The rotors of our pump run 0.15 mm from the end wall. Casting and machining tolerances add up to more than that, so fitters must be able to set this gap on each pump, and correct it later without pulling a bearing.

The gap depends on how far a cap pushes the bearing in. Datum is the flat boss round the bearing, Ø106. The bearing's outer ring, Ø72, stands about 2 mm proud of it. The cap is Ø102 with a spigot Ø71.8 × 2 that presses on this ring; a spring keeps the two in contact. Four M6 screws on Ø88, at 45° to the vertical, pull the cap toward the boss. Directly below the shaft an oil return, 8 mm wide, runs out to 45 mm from the centre and must stay open.

Design the piece between boss and cap. Two per pump make 600 a year.

A flat ring sets the gap by its thickness alone. It fills 2 mm of proud bearing plus 2 mm of spigot, so it is 4 mm thick nominally. The fitter pushes the rotor against the wall, measures the bearing's height over the boss, adds the spigot and takes off 0.15. Grinding both faces gives that figure.

The ring lies outside the bearing, so it can be changed with the bearing in place. Its Ø72.2 bore slips over the bearing's outer ring, which centres it; the same bore then centres the cap's spigot.

Mild steel sheet is cut on the laser, since the outline needs no close tolerance. The sheet is 5 mm thick: a pump may need anything from 3.6 to 4.4 mm, and grinding can't add the 0.4 mm that a 4 mm blank would then lack. Grinding takes 0.6 to 1.4 mm off the blank; the model shows the ring as fitted, at its nominal 4 mm. The outside follows the cap at Ø102, with four Ø6.6 screw holes. Four notches, 8 mm wide, reach out to 45 mm from the centre. Only one is needed for the oil, but with four the ring can't be fitted the wrong way round.

The model, in build123d:

```python
"""Bearing shim. Lies between boss and cap, where it can be changed with the bearing in place. It centres the cap's spigot."""

import math
from build123d import *

FREE_PLAY = 0.2  # on a diameter that guides loosely
CLEAR = {4: 4.5, 5: 5.5, 6: 6.6, 8: 9, 10: 11, 12: 14.5, 16: 18}
BEARING_D = 72
SHIM_BORE, SHIM_T = BEARING_D + FREE_PLAY, 4  # under the fixed bearings' caps; it is ground from 5 mm sheet to suit, within 0.4, to set the fixed gap
CAP_D = 102
CAP_PCD = 88
RETURN_W, RETURN_R = 8, 45  # oil return under each bearing


def polar(r, degrees):
    return r * math.cos(math.radians(degrees)), r * math.sin(math.radians(degrees))


def bolt_circle(pcd, count, start=None):
    """Places on a circle; they straddle the axes unless a start angle is given."""
    start = 180 / count if start is None else start
    return [Pos(*polar(pcd / 2, start + k * 360 / count)) for k in range(count)]


CAP_HOLES = bolt_circle(CAP_PCD, 4)

with BuildPart() as shim:
    with BuildSketch():
        Circle(CAP_D / 2)
        Circle(SHIM_BORE / 2, mode=Mode.SUBTRACT)
        for angle in (0, 90):  # one notch meets the oil return
            SlotOverall(2 * RETURN_R, RETURN_W, rotation=angle, mode=Mode.SUBTRACT)
        with Locations(CAP_HOLES):
            Circle(CLEAR[6] / 2, mode=Mode.SUBTRACT)
    extrude(amount=SHIM_T)

result = shim.part
```
